In a small floor toy the front wheel steers itself: its 2 mm steel axle spins in this piece, which in turn swivels 25° about a vertical axis. Measured from the point where the two axes cross, a fixed plastic boss above has a 1.95 mm bore and a flat end ring, 2.55 to 3.9 mm across, at +2.3 mm, with the bore closed at +4.8 mm; below is a round 3.9 mm pocket with its floor at −1.6 mm, and a collar on the axle turns 1.95 mm to one side. Of a 100 N pounce on the wheel up to 50 N comes up through this piece, hair and dust are about, and 100,000 a year are wanted.

Two plain bearings in one small piece, with dust about, point to acetal, moulded. The barrel is 3.6 mm across, which leaves 0.15 mm to the axle's collar and to the pocket's wall. A 2.15 mm cross bore lets the axle spin.

Above the barrel stands a 1.8 mm king pin that ends at +4.75 mm, inside the boss. The pin's tip meets the bore's end after 0.05 mm and takes the pounce: 50 N on a flat 1.2 mm across is 44 MPa, a short load that is still to be tested. Should the tip give way, the shoulder at +2 mm comes to rest on the boss's ring. There is 0.9 mm of material between bore and shoulder, and only 0.4 mm below the bore, where little load comes.

The mould parts through the king pin's axis. The cross bore then lies along the pull and needs no side slide. Chamfers at the pin's tip and the barrel's foot help it into its seats.

The part in FreeCAD (millimetres):

```python
"""Swivel bush. Origin where the king pin's axis meets the front axle's."""

import FreeCAD as App
import Part
from FreeCAD import Vector

AXLE_D = 2.0
RUN = 0.15
LID_Z = 8.8
ROLLER_D = 8.0
FRONT_Z = ROLLER_D / 2
BUSH_D = 3.6
BUSH_Z = (2.55, 6)
KING_PIN_D = 1.8


def rod(start, way, d, length):
    return Part.makeCylinder(d / 2, length, Vector(*start), Vector(*way))


foot, shoulder, top = BUSH_Z[0] - FRONT_Z, BUSH_Z[1] - FRONT_Z, LID_Z - FRONT_Z - 0.05
barrel, pin = BUSH_D / 2, KING_PIN_D / 2
outline = [
    (0, foot), (barrel - 0.2, foot), (barrel, foot + 0.2), (barrel, shoulder),
    (pin, shoulder), (pin, top - 0.3), (pin - 0.3, top), (0, top), (0, foot),
]
profile = Part.Face(Part.makePolygon([Vector(x, 0, z) for x, z in outline]))
piece = profile.revolve(Vector(0, 0, 0), Vector(0, 0, 1), 360)
piece = piece.cut(rod((0, -BUSH_D, 0), (0, 1, 0), AXLE_D + RUN, 2 * BUSH_D))

result = piece
Part.show(result)
```
